Design the holder for a work lamp on the guard hoop of a slope mower; two per machine make 300 a year. The hoop's crossbar is steel box section with a flat front face 34 mm high. From that face and the bar's mid-height, the lamp's bolt stands upright 41 mm forward, and the lamp's top seats 7 mm above mid-height. The lamp weighs 0.32 kg, hangs below the holder, and has an M8 thread for a 16 mm flange bolt with an 18 mm flange. It works outdoors, and a branch may press on the lamp's front, 75 mm from the bar, with 200 N.

The lamp hangs close to the bar, so a short flat tab will do. It is 4 mm S235, laser-cut and welded edge-on to the bar's front face.

The root is 44 mm wide and the tip 36, with 14 mm corners that leave less for twigs to catch. A 9 mm hole lets the lamp turn on its M8 bolt before it is tightened, and the bolt's 18 mm flange lies fully on the plate. Through 4 mm of tab the 16 mm bolt still has 12 mm of thread in the lamp.

A 200 N branch bends the root by 200 × 75 = 15 Nm. Over 117 mm³ that is 128 MPa, little more than half of yield. The tab is coated with the hoop.

The part in FreeCAD (millimetres):

```python
"""Lamp tab. The origin is on the bolt's axis, at the underside where the lamp seats: 41 mm forward of the bar's face and 7 mm above its mid-height. X points forward, Z up."""

import FreeCAD as App
import Part
from FreeCAD import Vector

HOOP_X = 525
HOOP_W = 60
LAMP_X = 596
ROOF_T = 4

reach = LAMP_X - HOOP_X - HOOP_W / 2
points = [Vector(-reach, -22, 0), Vector(18, -18, 0), Vector(18, 18, 0), Vector(-reach, 22, 0)]
tab = Part.Face(Part.makePolygon(points + points[:1])).extrude(Vector(0, 0, ROOF_T))
corners = [e for e in tab.Edges if e.BoundBox.ZLength > ROOF_T / 2 and e.CenterOfMass.x > 0]
tab = tab.makeFillet(14, corners)
tab = tab.cut(Part.makeCylinder(9 / 2, ROOF_T + 2, Vector(0, 0, -1)))

result = tab
Part.show(result)
```
